A geared motor that drives a trolley's wheels is bolted to a cross tube of the welded frame. Two equal seats go between them; please design that seat.

The datum is the driven axle's axis. The tube's upright face is 150 mm from it, 300 mm high, from 75 mm below the axis to 225 mm above, with an 8 mm wall. The motor's foot lies 130 mm from the axis and is 22 mm thick. It has four 18 mm holes for M16 x 40 bolts: 170 mm to each side of the motor's middle, at 55 mm below and 170 mm above the axis.

Peak torque is 2,130 N·m in either direction, and the unit weighs 210 kg. The frame distorts in welding, yet the foot must sit flat. 60 pieces a year.

The tube's 8 mm wall is too thin for an M16 thread and will not be flat after welding. The seat therefore has to bring both thread and flatness. I fill the 20 mm between tube and foot with an S355 plate, laser-cut, welded on, and only then milled and tapped, so that both seats lie in one plane. The program draws the finished 20 mm. A plate cut at that thickness would leave nothing to mill, so I have it cut from 25 mm, and the mill takes off about 5 mm.

The peak torque pulls on two bolts 225 mm from the other pair. The unit's weight, about 150 mm out from the foot, adds 210 x 9.81 x 0.15 = 310 N·m: 2,440 / 0.225 = 10.8 kN, or 5.4 kN a bolt. That is light work for 18 mm of thread.

The bolts get those 18 mm only if the tap can run on past the seat. In holes that ended on the tube's wall, even a bottoming tap would leave about 4 of the 20 mm without full thread, and the bolts would jam before they clamp the foot. So once the seats are milled, the 14 mm core holes are drilled on through the wall, and then tapped right through. I ask the tube's designer to allow for these four holes in its face.

One seat takes the two holes on its side of the motor. It is 70 mm wide and 320 mm long, 10 mm past the tube at top and bottom, which leaves 30 mm from the lower hole's centre to the end.

CAD program (CadQuery, mm):

```python
"""Drive pad, as finished.

The origin is the middle of the face toward the motor's foot, 75 mm above the driven axle's axis; y points up, z toward the tube.
"""

import cadquery as cq

A65_HIGH = 75
GIRDER_LOW, GIRDER_DEPTH = -250, 1535
GIRDER_TOP = GIRDER_LOW + GIRDER_DEPTH
TROLLEY_RAIL_TOP = GIRDER_TOP + A65_HIGH
TROLLEY_WHEEL_D = 250
AXLE_Z = TROLLEY_RAIL_TOP + TROLLEY_WHEEL_D / 2
TIE_H = 300
TIE_Z = 1560
DRIVE_PAD_T = 20  # cut from 25 mm plate, and milled to this after welding
DRIVE_BOLT_ZS = (-55, 170)
PAD_W = 70

length = PAD_W
width = TIE_H + 20
t = DRIVE_PAD_T
hole = 16  # thread M16; its 14 mm core hole goes on through the tube's wall
spots = [(0, z + AXLE_Z - TIE_Z) for z in DRIVE_BOLT_ZS]

result = (
    cq.Workplane("XY")
    .rect(length, width)
    .pushPoints(spots)
    .circle(hole / 2)
    .extrude(t)
)
```
